A child switches a toy robot on with this button, feeling for it in a recess on the robot's back. It works through a hole of 10.4 × 8.4 mm with 2.2 mm corners in a 2 mm panel. Measured inward from the panel's outer face, the key of a tactile switch begins at 3.4 mm; the key is 3.5 mm across, centred on the hole, moves 0.3 mm and needs 1.6 N. The switch's 6 × 6 mm body begins at 4.9 mm. A charging socket leaves 7 mm of room below the hole's centre. The button must not fall out or hold the switch down through tolerances. Use is indoors and dry, and 100,000 are needed a year, in dark blue.

The switch supplies the return force, so the button only has to be guided, kept in and easy to find. I mould it in tinted polycarbonate, which needs no paint to wear off under a finger.

The key is 10 × 8 mm, leaving 0.2 mm all round in the hole, and stands 2 mm proud of the panel. Behind the panel a flange of 12 × 10 × 1 mm keeps it in. When the button rests on the switch, the flange is still 0.4 mm from the panel. Without that play a thick panel or a high board could keep the switch pressed.

A solid block 5.4 mm high would sink as it cools. Two pockets from behind, each 3.1 × 4.8 mm and 3.9 deep, bring the outer walls to about 1.5 mm. Between them stays a middle web, which bears on the switch's key. A web 3.4 mm wide, nearly the key's full width, would be over twice as thick as the 1.5 mm face in front of it, and the face would still sink along its middle. So the web is only 0.8 mm wide, and with its draft 0.9 mm where it meets the face, which is 60% of the face's thickness. Pressed near its left or right end, the button tips on this web until the flange meets the panel at the other end, and then levers the key down. The sides have 2° of draft.

CAD program (OpenSCAD, mm):

```openscad
// Power button.
//
// The origin lies on the hole's axis, 29 mm inward from the panel's outer face; z points inward and y up.

$fn = 96;
eps = 0.01;

WALL = 2.0;
RIB_DRAFT = 0.6;  // degrees, on ribs, bosses and bores
BOARD = 1.6;
SWITCH_H = 3.5;
SWITCH_KEY = 1.5;
BUTTON_PLAY = 0.4;  // between a button's flange and its seat, so that no sum of tolerances holds the switch down
POWER_KEY = [10, 8];
PANEL_Z = -29;
REAR_BOARD_Z = -19;

seat = PANEL_Z + WALL + BUTTON_PLAY;
foot = REAR_BOARD_Z - BOARD - SWITCH_H - SWITCH_KEY;

// A rounded rectangle, moved out by grow at z0, drawn down to z1 and narrowing by the draft.
module prism(size, radius, z0, z1, draft = RIB_DRAFT, grow = 0) {
    h = z0 - z1;
    hull()
        for (x = [-1, 1], y = [-1, 1])
            translate([x * (size[0] / 2 - radius), y * (size[1] / 2 - radius), z1])
                cylinder(h = h, r1 = radius + grow - h * tan(draft), r2 = radius + grow);
}

difference() {
    union() {
        prism(POWER_KEY, 2, foot, seat, draft = 0, grow = 1);
        prism(POWER_KEY, 2, seat + eps, PANEL_Z - 2, draft = 2, grow = eps * tan(2));
    }
    // The web between the pockets bears on the switch's key, and is thin so that the face doesn't sink
    for (x = [-1.95, 1.95])
        translate([x, 0, 0])
            prism([3.1, 4.8], 0.5, foot + 1, PANEL_Z - 0.5);
}
```
